A wafer fork of black alumina, 2 mm thick, carries vacuum in a channel that is open along its underside, and this part closes it. The channel is 3 mm wide and its roof is 1.2 mm above the underside. From the port at the fork's root it runs 72 mm straight forward, then forks to two ends 180.25 mm forward of the port and 46.75 mm to either side.

The fork can be relieved round the cover to suit, but at least 0.5 mm of channel depth must stay open and nothing may stand below the underside. At the port, air is drawn out through a 2.5 mm hole, and an O-ring of 4 x 1 mm presses on the cover round it. The vacuum is -80 kPa. Fork and cover work in clean-room air and must stay flat together when the temperature changes. Each robot has two forks, which makes 300 covers a year.

A metal cover would expand differently and bow the thin fork, so I use the same alumina. The part is a flat Y of even thickness, which suits cast tape: cut to outline, fired, then lapped on both faces for the glue joint and the seal.

It is 0.5 mm thick. With an epoxy bond line of 0.1 mm it needs a recess 0.6 mm deep in the fork. The glue lies only beside the channel, so 1.2 - 0.5 = 0.7 mm of channel stays open. Over the 3 mm span, 0.08 MPa bends it with 0.08 x 3² / 8 = 0.09 N mm per mm of length, or about 2 MPa, which is very little for alumina.

The width of 7 mm gives 2 mm of glue land on each side of the channel. It also makes the round end at the port 7 mm across, so the O-ring, 6 mm outside, seals wholly on the strip and not across the glue line. The inside corners of the Y are rounded to 1.5 mm.

CAD program (FreeCAD, mm):

```python
"""Channel strip. The origin lies on the fork's underside, 136 behind the port; +x points forward and +z up into the fork."""

import FreeCAD as App
import Part
from FreeCAD import Vector

GALLERY_D = 2.5
FORK_PORT_X = 136
FORK_HALF = 53
FORK_GAP = 40.5
WAFER_X = 332
SUCTION = (36, 4.5)
STRIP_W = 7
STRIP_T = 0.5
CROTCH_X = 208

PRONG_Y = (FORK_HALF + FORK_GAP) / 2
SUCTION_PORT_X = WAFER_X - (SUCTION[0] - SUCTION[1]) / 2
CROTCH_FILLET = 1.5


def fork_channel(width):
    """The Y from the fork's root to both suction slots."""
    r, crotch = width / 2, Vector(CROTCH_X, 0, 0)
    # The ends run anticlockwise round the crotch
    ends = [
        Vector(SUCTION_PORT_X, -PRONG_Y, 0),
        Vector(SUCTION_PORT_X, PRONG_Y, 0),
        Vector(FORK_PORT_X, 0, 0),
    ]
    ways = [(end - crotch).normalize() for end in ends]
    lefts = [Vector(-way.y, way.x, 0) for way in ways]

    # Rounded inside corner between each arm and the next: start, middle, end
    corners = []
    for i in range(3):
        following = (i + 1) % 3
        bisector = (ways[i] + ways[following]).normalize()
        centre = crotch + bisector * ((r + CROTCH_FILLET) / bisector.dot(lefts[i]))
        corners.append((
            centre - lefts[i] * CROTCH_FILLET,
            centre - bisector * CROTCH_FILLET,
            centre + lefts[following] * CROTCH_FILLET,
        ))

    edges = []
    for i in range(3):
        right = ends[i] - lefts[i] * r
        left = ends[i] + lefts[i] * r
        edges += [
            Part.LineSegment(corners[i - 1][2], right).toShape(),
            Part.Arc(right, ends[i] + ways[i] * r, left).toShape(),
            Part.LineSegment(left, corners[i][0]).toShape(),
            Part.Arc(*corners[i]).toShape(),
        ]
    return Part.Face(Part.Wire(edges))


def make_channel_strip():
    strip = fork_channel(STRIP_W).extrude(Vector(0, 0, STRIP_T))
    bore = Part.makeCylinder(GALLERY_D / 2, STRIP_T + 2, Vector(FORK_PORT_X, 0, -1))
    return strip.cut(bore)


result = make_channel_strip()
Part.show(result)
```
